The carriage of a camera gantry is a box of four 10 mm aluminium plates round a boom. Close its end that faces the post.

Datum: the boom's axis. The box measures 96 mm across and 228 mm high outside. The boom is 50 x 100 mm, stands upright and runs through the middle; it must never touch your part.

At the end of travel a rubber buffer, 20 mm in diameter, meets your part 41 mm behind the axis, at mid-height, with up to 520 N. The box's rear plate ends right behind that spot.

A sensor flag bolts on below the boom with two M4 screws, 72 mm under the axis, 2.5 and 12.5 mm behind it. The part should also keep the box square. The box has to open for service with the boom in place. Outdoors; 30 a year.

A flat frame of 4 mm 6061 closes the box and braces it: a sheet fixed to all four plate edges can't lozenge. The outline matches the box, 96 x 228 mm, and the opening is 54 x 104, which leaves 2 mm round the boom.

Eight M4 screws go into the middle of the plates' 10 mm edges, two to each plate: at 33 mm across and 109 up for top and bottom, at 43 across and 88 up for front and rear. They come out from the end, and the frame then slides back along the boom and leaves the box open.

The buffer lands on the rear limb, 21 mm wide, with the rear plate's edge behind it. The 520 N therefore goes mainly into that plate, and 4 mm is enough. The flag's two M4 threads are cut in the frame itself. Laser cutting gives the outline; the holes are drilled in a jig.

The model, in CadQuery:

```python
"""Inner end."""

import cadquery as cq

BOTH = (-1, 1)
BOOM_W = 50
BOOM_H = 100
PLATE = 10
CAR_L, CAR_W, CAR_H, CAR_END_T = 258, 96, 228, 4
REACH_FLAG_Y = 25.5
REACH_FLAG_Z = -72
FLAG_HOLES = (13, 23)
CLEARANCE = {3: 3.4, 4: 4.5, 5: 5.5, 6: 6.6, 8: 9, 10: 11}

END_SCREWS = [(s * y, t * z)
              for y, z in ((33, (CAR_H - PLATE) / 2), ((CAR_W - PLATE) / 2, 88)) for s in BOTH for t in BOTH]
REACH_FLAG_SCREWS = [(REACH_FLAG_Y - x, REACH_FLAG_Z) for x in FLAG_HOLES]


def rounded_plate(width, height, radius):
    return (
        cq.Workplane("YZ", origin=(CAR_L / 2, 0, 0))
        .rect(width, height)
        .extrude(CAR_END_T)
        .edges("|X")
        .fillet(radius)
    )


plate = rounded_plate(CAR_W, CAR_H, 1).cut(rounded_plate(BOOM_W + 4, BOOM_H + 4, 2))

# Clearance holes for the end screws, M4 threads for the reach flag
plate = (
    plate.faces(">X").workplane(origin=(0, 0, 0))
    .pushPoints(END_SCREWS)
    .hole(CLEARANCE[4])
    .faces(">X").workplane(origin=(0, 0, 0))
    .pushPoints(REACH_FLAG_SCREWS)
    .hole(4)
)

result = plate
```
